Four fingers and the thumb of a posable hand each spread sideways on one of these, so 25,000 are needed a year. The pin is pushed into a blind hole and crosses an eye that sits between two cheeks. All holes are 4 mm, ±0.036 mm.

Measured from the hole's floor, a finger's cheeks run from 0 to 3.3 mm and from 12.7 to 16 mm, with the eye from 3.5 to 12.5 mm. At the thumb the cheeks run from 0 to 2.3 mm and from 11.7 to about 18 mm. The eye there lies between 2.5 and 11.5 mm, but only its middle 4.6 mm bears. In a finger the outer end can be seen and should lie flush. Friction alone has to hold 0.09 N m in either place, dry, through years of posing, and nobody will adjust it.

One pin, 16 mm long, serves both places: it ends flush in a finger and about 2 mm below the surface in the thumb. It is moulded in acetal, which slides well and wears slowly against other plastics. At 4.09 mm, ±0.036, it is always tight: by 0.02 mm at the least and 0.16 mm at the most.

I assume 10 MPa and a friction of 0.2, which gives 50 N mm for each millimetre gripped. In a finger the cheeks grip 5.6 mm and slip first, at 0.28 N m. In the thumb the eye's 4.6 mm slips at 0.23 N m. Both leave room for wear, though the loosest fits need a test.

A bore from the tip, 14.5 mm deep and tapering from 1.9 to 1.4 mm, keeps the wall near 1.2 mm and lets the pin give a little. The outer end stays closed by 1.5 mm, for looks and for pressing. Both ends have a 0.5 mm lead-in.

The model, in CadQuery:

```python
"""Pivot pin."""

from math import radians, tan
import cadquery as cq

PIN_GRIP = 0.09  # a pin is so much larger than its holes
LEAD_IN = 0.5
DRAFT = 1
PIVOT_PIN = 4, 16, 1.4  # d (of its holes), length, bore
PIN_CAP = 1.5

d, top, bore = PIVOT_PIN
r = (d + PIN_GRIP) / 2
depth = top - PIN_CAP


def spun(profile):
    """Revolves (radius, z) about z."""
    return cq.Workplane("XZ").polyline(profile).close().revolve(360, (0, 0), (0, 1))


pin = spun([(0, 0), (r - LEAD_IN, 0), (r, LEAD_IN), (r, top - LEAD_IN), (r - LEAD_IN, top), (0, top)])
hollow = spun([(0, 0), (bore / 2 + depth * tan(radians(DRAFT)), 0), (bore / 2, depth), (0, depth)])

result = pin.cut(hollow)
```
